Under each motor mount of a spraying drone a plate closes a 40 x 20 mm hollow and, on two of the four arms, carries a hanging spray rod. With the hollow's centre as datum, the mount offers a flat face of 46 x 25 mm with M4 threads 18 mm either side along the arm; the rod is 13 mm in diameter, has an M5 thread in its upper end and hangs on the centre, and its nozzle tips end 200 mm below the plate. Allow 20 N sideways at the tips from brushing crops, along with spray and rinsing, and plan for 4,000 a year.

Crops brushing the tips put 20 N x 200 mm = 4 N m into the middle of the plate. I take 4 mm 5052-H32 sheet. Pushed along the arm, each half carries 2 N m on a section 36.5 mm wide beside the centre hole, which is about 21 MPa.

The rod hangs on one M5 screw put in from above, through a 5.5 mm hole. The head then sits inside the hollow, out of the spray, and the rod's shoulder bears flat on the underside. Two 4.5 mm holes take the M4 screws into the mount.

All four arms get the same plate, so there is one part to stock. On the two dry arms no rod screw fills the 5.5 mm centre hole, and left open it would let spray and rinsing into the hollow. There I close it with an M5 x 12 screw and a lock nut, fitted before the plate goes on: the head sits inside the hollow, and the 8 mm of thread below the plate takes the nut. The plate is laser-cut flat, tumbled and anodised. The outline is 64 x 50 mm, with slightly hollowed sides and 4 mm corners.

CAD program (CadQuery, mm):

```python
"""Nozzle plate."""

import math

import cadquery as cq

CLEAR = {3: 3.4, 4: 4.5, 5: 5.5}  # clearance holes
PLATE_T = 4
PLATE_SIZE = (64, 50)
PLATE_SCREW_X = 18
ROD_TAP = (5, 12)

PLATE_SCREWS = [(s * PLATE_SCREW_X, 0) for s in (-1, 1)]

w, h = PLATE_SIZE
# half widths of the R40 hollows where they meet the plate's sides
hollow_x = math.sqrt(40**2 - 36**2)
hollow_y = math.sqrt(40**2 - 37**2)

plate = (
    cq.Workplane("XY")
    .moveTo(-w / 2, -h / 2)
    .lineTo(-hollow_x, -h / 2)
    .threePointArc((0, -h / 2 - 36 + 40), (hollow_x, -h / 2))
    .lineTo(w / 2, -h / 2)
    .lineTo(w / 2, -hollow_y)
    .threePointArc((w / 2 + 37 - 40, 0), (w / 2, hollow_y))
    .lineTo(w / 2, h / 2)
    .lineTo(hollow_x, h / 2)
    .threePointArc((0, h / 2 + 36 - 40), (-hollow_x, h / 2))
    .lineTo(-w / 2, h / 2)
    .lineTo(-w / 2, hollow_y)
    .threePointArc((-w / 2 - 37 + 40, 0), (-w / 2, -hollow_y))
    .close()
    .extrude(PLATE_T)
    .edges("|Z")
    .fillet(4)
)
plate = plate.faces(">Z").workplane(origin=(0, 0, 0)).pushPoints(PLATE_SCREWS).hole(CLEAR[4])
# for the rod's screw; on a dry arm an M5 x 12 screw and a lock nut close it
plate = plate.faces(">Z").workplane(origin=(0, 0, 0)).hole(CLEAR[ROD_TAP[0]])

result = plate
```
